This part closes the underside of a small safe and forms the lower side of its front frame. Datum: middle of the width, front face, underside; x right, y back, z up.

- The cabinet's 2 mm steel wrap is open below. Its lower flanges end at x = ±169.5, from y = 19 to 305.
- The frame's sides are 21 mm wide, and meet this part in 45 degree mitres at the lower corners.
- The shut door's lower edge is at z = 23 and its back at y = 14. It must seat on the frame's left side, not here, yet left of the hinge no thin tool may pass under it.
- The door turns about x = 134, y = 22; what lies right of that swings inward.
- A 3 mm hinge bracket, top at z = 21, front edge at y = 13, x = 124 to 188.5, is welded to this part and brings about 490 N sideways.
- M8 anchors at x = ±140, y = 170.

Dry rooms. 20,000 a year.

The neighbours are welded steel, so this is one 2 mm sheet of S235, laser-cut, folded on the brake, and powder-coated after welding. Three bends of 2 mm inside radius form the frame's face up to z = 21, a reveal that runs back under the door, and a stop flange up to z = 31.

The stop overlaps the door's edge by 8 mm, which shuts out a thin tool. It stands at y = 15, 1 mm behind the door, so the door seats on the left side first. It ends at x = 118, because the door swings inward beyond the pivot; from there on the 2 mm gap under the door stays open. There the reveal ends at y = 13, against the hinge bracket's front edge.

The main panel is 338.6 mm wide and leaves 0.2 mm at each seam. The front strip runs out to 375.6 mm; its ears narrow the corner slits that the weld has to fill. The anchor holes are 10 mm, for M8 with some play.

CAD program (FreeCAD, mm):

```python
"""Floor. Slides in from the front until its ears meet the shell's lower corners."""

import FreeCAD as App
import Part
from FreeCAD import Vector

WIDTH = 381
DEPTH = 305
SHEET = 2  # every bend has an inside radius of one thickness
EDGE = 2 * SHEET  # outside radius of the body's bends
BORDER, STOP_Y, STOP_W = 21, 14, 10  # front frame: face, depth of the door stop, width of the stop
SILL_STOP_Y = STOP_Y + 1  # the upper and lower stops stand back, so that the door shuts on the left one and can't bind at the hinge
RELIEF_Y, EAR = SILL_STOP_Y + EDGE, 1.5  # the corners are slit as deep as the frame, to clear the punch; ears narrow the slit, and the mitre's weld fills it
SEAM = 0.2
ANCHOR_D = 10
ANCHOR_X = 140
ANCHOR_Y = 170
STOP_END = 118


def bend(left, right, y, z, side_y, side_z):
    """A quarter bend along x about the axis (y, z), on the given sides (+1 or -1) of it."""
    length = right - left
    axis = Vector(left, y, z)
    ring = Part.makeCylinder(EDGE, length, axis, Vector(1, 0, 0)).cut(
        Part.makeCylinder(SHEET, length, axis, Vector(1, 0, 0))
    )
    corner = Vector(left, y + (side_y - 1) * EDGE / 2, z + (side_z - 1) * EDGE / 2)
    quarter = Part.makeBox(length, EDGE, EDGE, corner)
    return ring.common(quarter)


def upright(y, outline):
    """A sheet standing at depth y, with the given outline (x, z)."""
    points = [Vector(x, y, z) for x, z in outline]
    return Part.Face(Part.makePolygon(points + points[:1])).extrude(Vector(0, SHEET, 0))


def frame(half, reveal, y, more=0):
    """One side of the front frame on a wall on z = 0: its mitred face, and the reveal that turns in beside the door toward a stop at depth y. Its bend runs on by more to close the corner."""
    mitre = BORDER - EDGE
    end = half - EDGE + more
    ear_end = half - EDGE + EAR
    ears = Part.makeBox(2 * ear_end, RELIEF_Y - EDGE, SHEET, Vector(-ear_end, EDGE, 0))
    face = upright(
        0, [(EDGE - half, EDGE), (half - EDGE, EDGE), (half - mitre, mitre), (mitre - half, mitre)]
    )
    turn_in = Part.makeBox(2 * reveal, y - SHEET - EDGE, SHEET, Vector(-reveal, EDGE, BORDER - SHEET))
    return ears.multiFuse(
        [
            bend(-end, end, EDGE, EDGE, -1, -1),
            face,
            bend(-reveal, reveal, EDGE, mitre, -1, 1),
            turn_in,
        ]
    )


def door_stop(left, right, y, outline):
    """The stop flange at depth y behind a reveal from x = left to right, with the given outline (x, z)."""
    return bend(left, right, y - SHEET, BORDER + SHEET, 1, -1).fuse(upright(y, outline))


def sill():
    """The frame's lower or upper side. Its stop ends short of the hinge, where the door swings in."""
    x, root, tip = WIDTH / 2 - SEAM, BORDER + SHEET, BORDER + STOP_W
    stop = door_stop(
        BORDER - x, STOP_END, SILL_STOP_Y, [(root - x, root), (STOP_END, root), (STOP_END, tip), (tip - x, tip)]
    )
    return frame(x, x - BORDER + EDGE, SILL_STOP_Y, EAR).fuse(stop)


panel_width = WIDTH - 2 * (BORDER + SEAM)
panel = Part.makeBox(panel_width, DEPTH - RELIEF_Y, SHEET, Vector(-panel_width / 2, RELIEF_Y, 0))
for x in (-ANCHOR_X, ANCHOR_X):
    panel = panel.cut(Part.makeCylinder(ANCHOR_D / 2, SHEET, Vector(x, ANCHOR_Y, 0)))

result = sill().fuse(panel).removeSplitter()
Part.show(result)
```
